A small throwable robot carries lamps and sensors on its flat deck. This part is what they clamp to; two lie side by side. Places are measured from the part's middle, positive to the rear, and heights from the deck.

- Accessories fit MIL-STD-1913: 21.2 mm over the dovetail, cross slots 5.23 wide and 3 deep at 10.01 pitch. At least twelve slots.
- The deck has M4 nuts on the part's centreline at -51.3, 14.5, 31.3 and 73 mm. Button-head screws (head 7.6 across, 2.2 high) come from above, and an accessory's crossbar must pass over them.
- The deck runs from -110.5 to 105.5 mm.
- Load: 3 kg on the pair. If the robot lands on its back, these parts can meet the ground.
- Outdoors, handled with gloves; every gram counts.
- 200 a year.

The standard fixes the dovetail and the slots, so what remains is height, length, screw seats and weight. I saw the rail from 6061 dovetail section and mill the rest.

It is 9.4 mm high, with a straight 15.6 mm neck below the dovetail. Thirteen slots take 125 mm of the 157 mm length.

The screws sit in 10 mm counterbores, 3.5 mm above the deck. Their heads end at 5.7 mm and the slot floors lie at 6.4, so a crossbar clears them. At the rear screw a closed counterbore would leave a wall of 0.5 mm, so it runs out through the end as an open slot.

Three hollows from below, 12 wide and 5 deep, lie clear of the screws and save weight. They leave 1.8 mm of neck on each side and 1.4 mm under the slots. Corners and top ends are chamfered, which suits gloves and rough landings.

The model, in CadQuery:

```python
"""Rail."""

import cadquery as cq

CLEAR = {2: 2.4, 2.5: 2.9, 3: 3.4, 4: 4.5}  # clearance holes
RAIL_L = 157
RAIL_SECTION = [(7.8, 0), (7.8, 3.53), (10.6, 6.33), (10.6, 6.87), (8.07, 9.4)]
RAIL_H = RAIL_SECTION[-1][1]
RAIL_SLOT_W, RAIL_SLOT_DEPTH, RAIL_PITCH, RAIL_SLOTS = 5.23, 3, 10.01, 13
RAIL_SCREW_Y, RAIL_BORE, RAIL_SEAT = (-51.3, 14.5, 31.3, 73), 10, 3.5
RAIL_NOSE, RAIL_HEEL, RAIL_CORNER = 3, 1.5, 2.5
RAIL_HOLLOWS, RAIL_HOLLOW = ((-75, -58), (-44.5, 7.5), (38, 66)), (12, 5)  # from and to; wide and deep
SIDEWAYS = "YZ"  # looks along x; places are (y, z)
LENGTHWAYS = "XZ"  # looks along -y; places are (x, z)


def rail_outline():
    return (
        cq.Workplane("XY")
        .rect(2 * max(x for x, _ in RAIL_SECTION), RAIL_L)
        .extrude(RAIL_H)
        .edges("|Z")
        .chamfer(RAIL_CORNER)
    )


end, seat = RAIL_L / 2, RAIL_SEAT
rail = (
    cq.Workplane(LENGTHWAYS)
    .polyline(RAIL_SECTION + [(-x, z) for x, z in RAIL_SECTION[::-1]])
    .close()
    .extrude(end, both=True)
    .intersect(rail_outline())
)

for way, bevel in ((-1, RAIL_NOSE), (1, RAIL_HEEL)):
    rail = rail.cut(
        cq.Workplane(SIDEWAYS)
        .polyline([(way * end, RAIL_H - bevel), (way * end, RAIL_H), (way * (end - bevel), RAIL_H)])
        .close()
        .extrude(RAIL_BORE * 2, both=True)
    )

rail = rail.cut(
    cq.Workplane(SIDEWAYS, origin=(0, 0, RAIL_H - RAIL_SLOT_DEPTH / 2))
    .rarray(RAIL_PITCH, RAIL_PITCH, RAIL_SLOTS, 1)
    .rect(RAIL_SLOT_W, RAIL_SLOT_DEPTH)
    .extrude(RAIL_BORE * 2, both=True)
)

screws = [(0, y) for y in RAIL_SCREW_Y]
rail = (
    rail.copyWorkplane(cq.Workplane("XY", origin=(0, 0, RAIL_H)))
    .pushPoints(screws)
    .cboreHole(CLEAR[4], RAIL_BORE, RAIL_H - seat)
)
rail = rail.cut(
    cq.Workplane("XY", origin=(0, RAIL_SCREW_Y[-1], seat))
    .box(RAIL_BORE, end - RAIL_SCREW_Y[-1], RAIL_H - seat, centered=(True, False, False))
)

for start, stop in RAIL_HOLLOWS:
    rail = rail.cut(
        cq.Workplane("XY", origin=(0, (start + stop) / 2, 0))
        .slot2D(stop - start, RAIL_HOLLOW[0], 90)
        .extrude(RAIL_HOLLOW[1])
    )

result = rail
```
